Before our rail cart reaches its end buffers, a switch on board has to cut the drive. Design the fixed target that the switch senses.

The switch is inductive, 30 mm across, with 15 mm range. It looks straight down from 170 mm above the trench floor and travels along a line 160 mm inward of the rail's middle. Buffer contact comes when it is 13 mm short of the rail's end, and the buffer may then give by up to 100 mm. It should trip at least 280 mm before contact and stay tripped throughout.

The target stands on a steel base plate whose top is 12 mm above the floor. The plate runs from 187 mm before the rail's end to 300 mm behind it, and out to 190 mm from the rail's middle. Clips and anchor washers take up the first 134 mm. Dusty hall, 120 a year.

An inductive switch needs steel close below it over a long stretch, and a rolled channel already has the height and the flat top. It is sawn from 150 x 50 x 6 mm S235 and stands on one flange, welded to the base.

The upper flange is then 162 mm above the floor, 8 mm under the switch, about half its range. At 50 mm wide it covers the 30 mm switch with 10 mm to spare each side, and it fits between the clips and the plate's edge.

The length is 500 mm, from 330 mm before the rail's end to 170 mm behind it. The switch trips 330 - 13 = 317 mm before contact and is still over steel with the buffer fully squeezed. The front 142 mm overhangs the base, which is harmless as nothing loads it.

CAD program (CadQuery, mm):

```python
"""Limit vane, drawn lying on its web: x runs along the rail from the middle of its length, y is its height from the middle, z runs from the web's back toward the rail."""

import cadquery as cq

VANE_H, VANE_W, VANE_T, VANE_L = 150, 50, 6, 500  # the channel that a limit switch senses
UP = (True, True, False)

vane = (
    cq.Workplane("XY")
    .box(VANE_L, VANE_H, VANE_W, centered=UP)
    .cut(
        cq.Workplane("XY", origin=(0, 0, VANE_T))
        .box(VANE_L, VANE_H - 2 * VANE_T, VANE_W - VANE_T, centered=UP)
    )
)

result = vane
```
